- Function: hangs a power distribution board between a quadcopter's middle deck and its battery.
- Datum: the deck's underside at the craft's middle; x to the nose, z up.
- Two M3 screws hang from the deck at (0, ±40) and end at z = -46. Nuts can set the carrier's height.
- Board: 40 x 40 x 1.6 mm, four 3.2 mm holes on a 30.5 mm square, solder tails below. Its upper face belongs at z = -31.
- Two main leads, 3.4 mm thick and 9 mm apart, leave the board's top toward the nose. They get tugged whenever the battery is unplugged, and their solder joints must not feel it.
- The battery is 34 mm wide, centred at y = 0, and its top is at z = -46. It slides in along x and needs 5 mm free above it, with nothing that could pierce it.
- Room in x: ±40 mm.
- 5 a year.

A soft battery passes just below, so the underside has to be smooth. The board's four M3 screws are therefore countersunk from below and point up, with their nuts on the board. The plate's underside comes to z = -38, which leaves 8 mm over the battery, and 6.9 mm where the saddle's cable tie, 1.1 mm thick, passes under the plate.

The plate is 3 mm PETG, printed flat and solid with everything else rising from it. A 40 mm square carries the board, and a strip 20 x 94 mm reaches the two hanging screws. Bosses 7 mm across and 2.4 mm high keep the solder tails off the plate.

For the tugging there is a saddle ahead of the board, 13 mm wide for leads that measure 12.4 mm over both. It is 5 mm high and the board's top is at 4 mm, so the leads run across almost level. A cable tie round saddle and leads takes the pull. A lip standing out 2 mm on either side keeps the tie from slipping off the front.

CAD program (build123d, mm):

```python
"""Board carrier. The board's screws are sunk in the underside and point up, so that the pack faces a smooth plate.

Here z = 0 is the plate's upper face, which hangs 35 mm below the deck's underside.
"""

from build123d import *

M3_HOLE = 3.4
M3_SINK = 5.8
CARRIER_T = 3
CARRIER_WIDTH = 20
CARRIER_LENGTH = 94
HANGER_Y = 40
BOARD = 40
BOARD_CORNER = 3
BOARD_PITCH = 30.5
BOSS_D, BOSS_H = 7, 2.4
SADDLE_X, SADDLE_LENGTH, SADDLE_WIDTH, SADDLE_H, SADDLE_LIP = 28, 6, 13, 5, 2  # the main leads are tied down here
BASE = (Align.CENTER, Align.CENTER, Align.MIN)

with BuildPart() as carrier:
    with BuildSketch():
        RectangleRounded(CARRIER_WIDTH, CARRIER_LENGTH, 1)
        RectangleRounded(BOARD, BOARD, BOARD_CORNER)
        Rectangle(SADDLE_X + SADDLE_LENGTH / 2, SADDLE_WIDTH, align=(Align.MIN, Align.CENTER))
        with Locations((SADDLE_X + SADDLE_LENGTH / 2, 0)):  # keeps the tie on
            RectangleRounded(SADDLE_LIP, SADDLE_WIDTH + 2 * SADDLE_LIP, 0.5, align=(Align.MIN, Align.CENTER))
    extrude(amount=-CARRIER_T)
    with Locations((SADDLE_X, 0)):
        Box(SADDLE_LENGTH, SADDLE_WIDTH, SADDLE_H, align=BASE)
    fillet(carrier.edges().group_by(Axis.Z)[-1].filter_by(Axis.Y), 1)
    with GridLocations(BOARD_PITCH, BOARD_PITCH, 2, 2):
        Cylinder(BOSS_D / 2, BOSS_H, align=BASE)
    with Locations(Pos(0, 0, -CARRIER_T) * Rot(180, 0, 0)), GridLocations(BOARD_PITCH, BOARD_PITCH, 2, 2):
        CounterSinkHole(M3_HOLE / 2, M3_SINK / 2, counter_sink_angle=90)
    with Locations((0, HANGER_Y), (0, -HANGER_Y)):
        Hole(M3_HOLE / 2)

result = carrier.part
```
